In the suspension of an indoor robot a square bar rocks like a seesaw. This part carries its pivot, and also props the deck above. Datum: middle of its foot on the base plate, x along the pivot, y to the rear, z up.

- The bar is 25 × 25 mm and runs along y, with its middle at z = 52.5. It rocks 2.5 degrees each way on a 12 mm pin, 50 mm long, that must not turn in this part. Bush flanges make it 27 mm wide at the pivot.
- The bar is slid in from the front, bushes fitted.
- Base plate: two M8 screws from below at x = ±14, reaching 10 mm into this part.
- Deck: underside at z = 110, with an M8 stud reaching 14 mm down at the centre.
- Loads: 750 N up or 500 N down at the pivot, and 200 N from the deck.
- Room: x −40 to 28, y −35 to 16.
- 1,000 a year.

Pivot and prop want the same spot, so one block does both, with a window through which the bar passes. It is sawn from 50 × 20 mm bar of aluminium 6061-T6 to 110 mm and milled. The 20 mm thickness stays inside the 16 mm of room at the rear.

The window is 27.5 mm wide, so the bushed bar has 0.25 mm a side and is guided sideways. It is 44 mm high with 6 mm corners for the cutter. Its front edge is chamfered 0.8 mm, to lead the bush flanges in.

That leaves two legs of 11.25 × 20 mm. Beside the pin hole each keeps 11.25 × 8 mm, and 750 N gives 750 / 180 = 4.2 MPa, so stiffness and thread depth set the size, not strength. The pin hole is 0.03 mm under 12 mm and grips the pin in both legs.

All three M8 threads are 16 mm deep, but the stud fills only 14 mm and the screws 10 mm. That is 1.75 and 1.25 diameters, short of the two usual in aluminium. The screws' threads still hold: with only half of π × 8 × 10 mm in shear, tightening to 15 kN gives 15,000 / 126 = 119 MPa, against some 200 MPa for 6061-T6. Their drill holes end more than 8 mm short of the window.

CAD program (FreeCAD, mm):

```python
"""Rocker post. Stands between base plate and deck; the rocker passes through its window. Origin: the middle of its foot."""

import math
import FreeCAD as App
import Part
from FreeCAD import Vector

SIDES = (1, -1)  # left, right
PITCH = {2: 0.4, 3: 0.5, 4: 0.7, 5: 0.8, 6: 1, 8: 1.25, 10: 1.5, 12: 1.75}
PLATE_Z = 70
PLATE_T = 6
PLATE_TOP = PLATE_Z + PLATE_T
POST_THREAD = 16
DECK_Z = 186
PIVOT_D = 12
LEAD_IN = 0.8
ROCKER_Z = 128.5
ROCKER_POST, ROCKER_WINDOW, ROCKER_POST_PITCH, PIN_PRESS = (50, 20), (27.5, 44, 6), 28, 0.03


def tan(degrees):
    return math.tan(math.radians(degrees))


def drilled(d, depth):
    """A blind hole down from z = 0, with the drill's point."""
    hole = Part.makeCylinder(d / 2, depth, Vector(0, 0, -depth))
    point = Part.makeCone(d / 2, 0, d / 2 / tan(59), Vector(0, 0, -depth), Vector(0, 0, -1))
    return hole.fuse(point)


def tapped(d, length):
    """A blind thread down from z = 0, drilled three pitches deeper."""
    hole = Part.makeCylinder(d / 2, length, Vector(0, 0, -length))
    return hole.fuse(drilled(round(d - PITCH[d], 1), length + 3 * PITCH[d])).removeSplitter()


ROCKER_POST_H, WINDOW_Z = DECK_Z - PLATE_TOP, ROCKER_Z - PLATE_TOP

width, thickness = ROCKER_POST
pillar = Part.makeBox(width, thickness, ROCKER_POST_H, Vector(-width / 2, -thickness / 2, 0))

# The window, with a lead-in at the front
window_w, window_h, window_r = ROCKER_WINDOW
window = Part.makeBox(window_w, 2 * thickness, window_h,
                      Vector(-window_w / 2, -thickness, WINDOW_Z - window_h / 2))
window = window.makeFillet(window_r, [e for e in window.Edges if abs(e.CenterOfMass.y) < 1e-4])
pillar = pillar.cut(window)
rim = [e for e in pillar.Edges
       if abs(e.CenterOfMass.y + thickness / 2) < 1e-4
       and abs(e.CenterOfMass.x) < window_w / 2 + 0.1
       and abs(e.CenterOfMass.z - WINDOW_Z) < window_h / 2 + 0.1]
pillar = pillar.makeChamfer(LEAD_IN, rim)

# The pivot's hole, countersunk at the right end
start, inward = Vector(width / 2, 0, WINDOW_Z), Vector(-1, 0, 0)
sink_r = PIVOT_D / 2 + 0.5
pivot = Part.makeCylinder((PIVOT_D - PIN_PRESS) / 2, width, start, inward)
sink = Part.makeCone(sink_r, 0, sink_r / tan(90 / 2), start, inward)
pillar = pillar.cut(pivot).cut(sink)

# One thread in the top, two in the foot
thread = tapped(8, POST_THREAD)
pillar = pillar.cut(thread.translated(Vector(0, 0, ROCKER_POST_H)))
thread_up = thread.rotated(Vector(0, 0, 0), Vector(1, 0, 0), 180)
for end in SIDES:
    pillar = pillar.cut(thread_up.translated(Vector(end * ROCKER_POST_PITCH / 2, 0, 0)))

result = pillar.removeSplitter()
Part.show(result)
```
